An upright bracket stands on the front top beam of a test cage, one near each end. The left one holds a crossbar; the right one steadies the top of a corner plate.

- Beam: 90 mm wide, with a groove for M8 nuts 22.5 mm in front of its middle.
- Crossbar: 28 mm diameter, 140 mm long, M8 in each end, axis 40 mm above the beam and over its middle. The corner plate has its M8 screw at the same place.
- Two angle straps stiffen the inside rear corner. Their M8 holes are 45 mm either side of centre: in the base over the groove, and 78 mm up at the back.
- One outside strap meets the side that faces the cage's middle, 76 mm up and 22.5 mm behind the beam's middle.
- Load: a 200 N pull by hand on the crossbar.
- The same piece must serve both ends. 40 a year.

The 140 mm crossbar sets the inside width, and the 90 mm beam limits the depth: the tray is 87.7 mm deep, with its back flush with the beam's rear edge. A tray of 2 mm S235 sheet, 144 mm wide outside, does the job when laser cut, bent and powder coated.

It has a base, a back and two sides, each 95 mm high, so the strap holes at 76 and 78 mm keep metal above them. The front is open to let the crossbar go in. The front top corners of the sides are cut back by 40 mm.

A 200 N pull at 40 mm is only 8 N m, which the three M8 screws in the base and the straps hold easily. Both sides have the crossbar hole and the outside strap's hole, although each hood uses that strap on one side only. The piece therefore fits either end of the beam. All holes are 9 mm.

CAD program (CadQuery, mm):

```python
"""Hood."""

import math

import cadquery as cq

GRID = 45
SLOT = GRID / 2  # from an edge to the first slot
POST = 2 * GRID
STRAP_HOLE = 24
HOOD_BRACE = (65, 52)
SHEET, BEND_R, SEAM = 2, 2, 0.3
KNEE = BEND_R + SHEET
HOOD = (144, POST, 95)
HOOD_HOLES = [(u, -SLOT) for u in (-45, 0, 45)]
HOOD_SLANT = 40
HOOD_PIN_Z = 40
HOOD_STAY_X = (HOOD_HOLES[0][0], HOOD_HOLES[2][0])
CLEAR = {3: 3.4, 4: 4.5, 5: 5.5, 6: 6.6, 8: 9}

# The outsides of the walls: x runs along the wall from its middle and y up from the floor.
SIDE = cq.Plane(origin=(HOOD[0] / 2, 0, 0), xDir=(0, 1, 0), normal=(1, 0, 0))
BACK = cq.Plane(origin=(0, HOOD[1] / 2, 0), xDir=(-1, 0, 0), normal=(0, 1, 0))
FLOOR = cq.Plane(origin=(0, 0, SHEET), xDir=(1, 0, 0), normal=(0, 0, 1))


def holes(plane, spots, d):
    return cq.Workplane(plane).pushPoints(spots).circle(d / 2).extrude(-SHEET)


def fold(plane, flat, wide, height, slant=0):
    """Bends a wall up from the floor; slant cuts one top corner back."""
    c = math.sqrt(0.5)
    bend = (
        cq.Workplane(cq.Plane(origin=plane.origin, xDir=plane.zDir, normal=plane.xDir * -1))
        .moveTo(-KNEE, 0)
        .threePointArc((-KNEE + KNEE * c, KNEE - KNEE * c), (0, KNEE))
        .lineTo(-SHEET, KNEE)
        .threePointArc((-KNEE + BEND_R * c, KNEE - BEND_R * c), (-KNEE, SHEET))
        .close()
        .extrude(flat, both=True)
    )
    relief = KNEE + SHEET
    points = [
        (-flat, KNEE),
        (flat, KNEE),
        (flat, relief),
        (wide, relief),
        (wide, height),
        (-wide + slant, height),
        (-wide, relief),
        (-flat, relief),
    ]
    sheet = cq.Workplane(plane).polyline(points).close().extrude(-SHEET)
    return bend.union(sheet)


floor = cq.Workplane("XY").box(
    HOOD[0] - 2 * KNEE, HOOD[1] - 2 * KNEE, SHEET, centered=(True, True, False)
).cut(holes(FLOOR, HOOD_HOLES, CLEAR[8]))

# The back wall closes the corners.
back = fold(BACK, HOOD[0] / 2 - KNEE, HOOD[0] / 2, HOOD[2]).cut(
    holes(BACK, [(x, SHEET + HOOD_BRACE[1] + STRAP_HOLE) for x in HOOD_STAY_X], CLEAR[8])
)

side = fold(SIDE, HOOD[1] / 2 - KNEE, HOOD[1] / 2 - SHEET - SEAM, HOOD[2], HOOD_SLANT).cut(
    holes(SIDE, [(0, HOOD_PIN_Z), (SLOT, HOOD_BRACE[1] + STRAP_HOLE)], CLEAR[8])
)

hood = floor.union(back).union(side).union(side.mirror("YZ"))

result = hood
```
